Two flat HEPA panels hang side by side under a sweeper's deck, and customers change them by hand from below. Design the piece that holds one panel up against its seat.

From the panel's centre: its flange is 228 × 148 mm and 4 thick, with a gasket on top and 6 mm holes at ±104 on the long axis. Two M5 studs come down through these holes and take knurled nuts. The air enters through an opening of 156 × 116 mm, which must stay free. The panel's body above the flange is 18 mm deep and stiff. The next panel's flange is 7 mm away. Suction draws the panel upwards while the fan runs. The air is full of dust. 800 a year.

Without this piece the nuts would bear on a plastic flange at two points and dent it. A flat steel frame spreads their force. Suction helps to seat the panel, so the frame only has to hold it up and press the gasket at rest.

It is laser-cut from 1.5 mm mild steel and zinc-plated against damp dust. The outline matches the flange at 228 × 148 mm, so it stays clear of the next panel.

The window is 160 × 120 mm, 2 mm outside the air opening on every side. That leaves 34 mm of sheet at the ends, where the nuts press, and 14 mm along the sides. Those sides are too thin to be stiff over 208 mm; the panel's own 18 mm deep body does that work. The two 6 mm holes slip easily over the M5 studs.

The model, in build123d:

```python
"""Filter frame."""

from build123d import *

FILTER = (164, 124, 18)
FILTER_FLANGE = (228, 148, 4)
FILTER_STUDS = 208
FRAME_T = 1.5


def punch(d, spots):
    """Round holes in the sketch that is being drawn."""
    with Locations(*spots):
        Circle(d / 2, mode=Mode.SUBTRACT)


with BuildPart() as p:
    with BuildSketch():
        RectangleRounded(*FILTER_FLANGE[:2], 6)
        RectangleRounded(FILTER[0] - 4, FILTER[1] - 4, 4, mode=Mode.SUBTRACT)
        punch(6, [(k * FILTER_STUDS / 2, 0) for k in (-1, 1)])
    extrude(amount=FRAME_T)

result = p.part
```
